We need a grip surface for the palm of a prosthetic hand. Four fingers press bottles and handles of up to 2.5 kg against it, with about 10 N each, and it meets sweat and grease.

Datum: wrist axis at the socket's rim, x toward the thumb, z toward the fingers, y toward the back. The palm's face lies at y = -23.6 at z = 27, -22.4 at z = 47, -20.2 at z = 76 and -19.3 at z = 98, and curves back at both sides. The printed shell under it is 2 mm thick, but thins to 1.2 mm in front of the knuckle seats of the index finger (x from 27 to 37, z above 93) and the little finger (x from -35 to -25, z above 86). It may be recessed to suit. Stay clear of the thumb's pocket (at the palm's face x above 14, z from 21 to 49.5, with 2 mm corners) and below the palm's top edge, at z = 102.9 in the middle, 100.9 where x is above 23, and 93 to 94 on the little finger's side. Two M1.6 cap screws with 3 mm heads, at x, z = (-19, 89) and (19, 91), must stay reachable. 200 a year.

The pad has to grip over as much of the palm as possible without weakening a 2 mm shell. It lies 0.8 mm deep, which leaves 1.2 mm of shell behind it over most of the palm, and stands 0.3 mm proud so that objects touch rubber first. That makes a skin 1.1 mm thick.

In front of the index and little fingers' knuckle seats, a recess 0.8 mm deep would leave only 0.4 to 0.5 mm of shell, too thin to print soundly. So the pad lies only 0.4 mm deep and is 0.7 mm thick where x is above 27 and z above 92, and where x is below -25 and z above 85; that leaves 0.8 mm of shell. The shell's designer is asked to make its recess 0.4 mm deep in the same two places.

The outline runs from about z = 25 to z = 100. Beside and above the thumb's pocket it steps back, so the rubber stays clear of the opening. On the little finger's side it wraps round the edge of the palm, where a handle also bears.

Two 3.6 mm holes let the 3 mm screw heads through, so the shell comes off without peeling the pad.

NBR stands skin grease. The pad is pressed over a core with the shape of its recess, because a flat sheet would not lie in this double curve. The tool is small and simple. The pad is bonded in.

The model, in FreeCAD:

```python
"""Palm pad."""

import math

import FreeCAD as App
import Part
from FreeCAD import Vector

Y, Z = Vector(0, 1, 0), Vector(0, 0, 1)
PAD_PROUD = 0.3
SWIVEL_AT = (25.5, -16.5)
PALM_ROWS = ((-12, -25.5, 25.5, -25.5, 25.5, 2.2, 2, 0, 9.4, 20, -22.5, 16), (3, -25.5, 25.5, -25.5, 25.5, 2.2, 2, 0, 9.4, 19, -22.5, 16), (9, -25.5, 25.5, -25.5, 25.2, 2.2, 2, 0, 9.4, 15, -22.5, 16),
             (14, -26.6, 28.1, -24.6, 23.8, 2.3, 2.1, -1, 9.4, 8.5, -23.5, 16), (19, -30.4, 32.4, -24, 21.8, 2.5, 2.4, -2.5, 9.2, 2.2, -27, 16), (27, -34.3, 36.2, -23.6, 19.4, 2.9, 2.9, -4, 9.2, 0, -31, 16),
             (47, -36, 39.4, -22.4, 16.3, 3.5, 3.9, -4.5, 8.7, 0, -31, 8.4), (56, -36.5, 40, -21.7, 15.6, 4, 4.1, -4.5, 7, 0, -31, 11.9),
             (62, -36.8, 40.2, -21.2, 15.2, 4.4, 4.2, -4.5, 3, 0, -31, 13.4), (76, -37.4, 40.3, -20.2, 14.6, 5.5, 4.4, -4.5, -5, 0, -31, 18),
             (90, -37.5, 40, -19.5, 13.8, 6.5, 4.5, -4.5, -8, 0, -31, 20), (98, -37.2, 39.6, -19.3, 11.8, 6.5, 4.3, -4.5, -8, 0, -31, 20), (114, -36.4, 38.4, -19, 3.5, 6.5, 4, -4.5, -8, 0, -31, 20))
THUMB_HOLLOW = (10.8, 2.8)  # half width and fullness
PAD_SUNK = 0.8
PAD_SUNK_THIN, THIN_SHELL = 0.4, ((27, 92), (-25, 85))  # in front of two knuckle seats: outward of x and above z
PALM_PAD = [(-45, 26), (10.6, 24.6, 0.8), (11.2, 44, 20), (19, 58.4, 12), (45, 58.4), (45, 95.2), (22, 98.2, 8), (16, 100, 8), (-5, 100, 30), (-15, 98.6, 3), (-18.4, 91.8, 3), (-45, 90)]
PALM_PAD_EDGE = [(-9, 20), (-14.4, 58), (-14.8, 105)]
PALM_SCREWS = ((-19, 89), (19, 91))
PALM_PAD_HOLE = 3.6


def outline(points, radii):
    """A polygon's face, its corners rounded where the radius is not 0."""
    corners = []
    for k, (p, radius) in enumerate(zip(points, radii)):
        if radius:
            a = (points[k - 1] - p).normalize()
            b = (points[(k + 1) % len(points)] - p).normalize()
            half = a.getAngle(b) / 2
            reach = radius / math.tan(half)
            middle = p + (a + b).normalize() * (radius / math.sin(half) - radius)
            corners.append([p + a * reach, middle, p + b * reach])
        else:
            corners.append([p])
    edges = []
    for last, corner in zip(corners[-1:] + corners, corners):
        edges.append(Part.LineSegment(last[-1], corner[0]).toShape())
        if len(corner) > 1:
            edges.append(Part.Arc(*corner).toShape())
    return Part.Face(Part.Wire(edges))


def prism(corners, axis, start, end):
    """Extrudes along "x" an outline in (y, z), along "y" one in (x, z); a corner's third number is its radius."""
    radii = [c[2] if len(c) > 2 else 0 for c in corners]
    if axis == "x":
        return outline([Vector(start, c[0], c[1]) for c in corners], radii).extrude(Vector(end - start, 0, 0))
    return outline([Vector(c[0], start, c[1]) for c in corners], radii).extrude(Vector(0, end - start, 0))


def even(rows, count):
    """Rows at even steps, on curves that pass through the given ones and never overshoot them."""
    steps = [math.hypot(b[0] - a[0], max(abs(v - u) for u, v in zip(a[1:5], b[1:5]))) for a, b in zip(rows, rows[1:])]
    rates = [[(v - u) / h for u, v in zip(a, b)] for a, b, h in zip(rows, rows[1:], steps)]
    slopes = [rates[0], *([2 * p * q / (p + q) if p * q > 0 else 0 for p, q in zip(a, b)] for a, b in zip(rates, rates[1:])), rates[-1]]
    out = []
    for i in range(count):
        s, k = i * sum(steps) / (count - 1), 0
        while k < len(steps) - 1 and s > steps[k]:
            s, k = s - steps[k], k + 1
        t, h = s / steps[k], steps[k]
        out.append(tuple((1 + 2 * t) * (1 - t) ** 2 * a + t * (1 - t) ** 2 * h * p + t * t * (3 - 2 * t) * b + t * t * (t - 1) * h * q for a, b, p, q in zip(rows[k], rows[k + 1], slopes[k], slopes[k + 1])))
    return out


def blend(a, b, width):
    return min(a, b) - max(width - abs(a - b), 0) ** 2 / (4 * width)


def section(row, around):
    """Points at even steps round a row's outline, from the middle of its +y side."""
    z, x0, x1, y0, y1, front, back, mid, ball, sunk, face, reach = row
    centre, half = (x0 + x1) / 2, (x1 - x0) / 2
    wide, fullness = THUMB_HOLLOW
    ball_at = [u * (1 - sunk / math.hypot(*SWIVEL_AT)) for u in SWIVEL_AT]

    def outside(x, y):
        deep, n = (y1 - mid, back) if y > mid else (mid - y0, front)
        gap = ((abs((x - centre) / half) ** n + abs((y - mid) / deep) ** n) ** (1 / n) - 1) * deep
        gap = blend(gap, math.dist((x, y), ball_at) - ball, 6)
        hollow = (max(SWIVEL_AT[0] + reach + wide - x, 0) ** fullness + abs(y - SWIVEL_AT[1]) ** fullness) ** (1 / fullness) - wide
        gap = -blend(blend(-gap, hollow, 2), y - face, 1)
        return gap > 0

    fine = []
    for k in range(241):
        dx, dy, low, high = -half * math.sin(k * math.pi / 120), (y1 - y0) / 2 * math.cos(k * math.pi / 120), 0, 2
        for _ in range(18):
            r = (low + high) / 2
            low, high = (low, r) if outside(centre + r * dx, mid + r * dy) else (r, high)
        fine.append((centre + r * dx, mid + r * dy))
    run = [0]
    for a, b in zip(fine, fine[1:]):
        run.append(run[-1] + math.dist(a, b))
    points, i = [], 0
    for k in range(around):
        s = run[-1] * k / around
        while run[i + 1] <= s:
            i += 1
        t = (s - run[i]) / (run[i + 1] - run[i])
        points.append(Vector(*(a + (b - a) * t for a, b in zip(fine[i], fine[i + 1])), z))
    return points


def spline(points, first, last):
    """A cubic through the points at parameters 0, 1, 2..., with the given derivatives at its ends."""
    count = len(points)
    slopes = [first, *((b - a) / 2 for a, b in zip(points, points[2:])), last]
    for _ in range(30):
        for k in range(1, count - 1):
            slopes[k] = ((points[k + 1] - points[k - 1]) * 3 - slopes[k - 1] - slopes[k + 1]) / 4
    poles = [points[0], points[0] + first / 3]
    for k in range(1, count - 1):
        poles.append(points[k] * 2 - points[k + 1] + (slopes[k] * 2 + slopes[k + 1]) / 3)
    poles += [points[-1] - last / 3, points[-1]]
    curve = Part.BSplineCurve()
    curve.buildFromPolesMultsKnots(poles, [4] + [1] * (count - 2) + [4], [float(k) for k in range(count)], False, 3)
    return curve.toShape()


def palm_skin(wall=0.0, count=34, around=64):
    """The smooth solid through the rows, a wall's thickness further in."""
    grid, wires, step = [section(row, around) for row in even(PALM_ROWS, count)], [], around // 4
    grid[1:-1] = [[(a + b * 4 + c) / 6 for a, b, c in zip(*rings)] for rings in zip(grid, grid[1:], grid[2:])]
    for i, ring in enumerate(grid):
        below, above = grid[max(i - 1, 0)], grid[min(i + 1, count - 1)]
        normals = [(ring[(k + 1) % around] - ring[k - 1]).cross(above[k] - below[k]).normalize() for k in range(around)]
        lift = -wall * sum(n.z for n in normals) / around
        points = 2 * [p + Z * lift - Vector(n.x, n.y, 0) * ((wall + lift * n.z) / (1 - n.z ** 2)) for p, n in zip(ring, normals)]

        def way(k):
            return ((points[k + 1] - points[k - 1]) * 8 - points[k + 2] + points[k - 2]) / 12

        wires.append(Part.Wire([spline(points[k:k + step + 1], way(k), way(k + step)) for k in range(step // 2, around, step)]))
    return Part.makeLoft(wires, True, False, False, 8)


def palm_pad_layer(outer):
    # spares the shell where it is thin
    blocks = []
    for x, z in THIN_SHELL:
        far = math.copysign(45, x)
        blocks.append(Part.makeBox(abs(far - x), 35, 105 - z, Vector(min(x, far), -35, z)))
    shallow = blocks[0].fuse(blocks[1]).common(palm_skin(PAD_SUNK_THIN))
    layer = prism(PALM_PAD, "y", -35, 0)
    layer = layer.common(prism([*PALM_PAD_EDGE, (-34, 105), (-34, 20)], "x", -44, 44))
    layer = layer.common(outer)
    return layer.cut(palm_skin(PAD_SUNK)).cut(shallow)


pad = palm_pad_layer(palm_skin(-PAD_PROUD))
for x, z in PALM_SCREWS:
    pad = pad.cut(Part.makeCylinder(PALM_PAD_HOLE / 2, 16, Vector(x, -30, z), Y))

result = pad.removeSplitter()
Part.show(result)
```
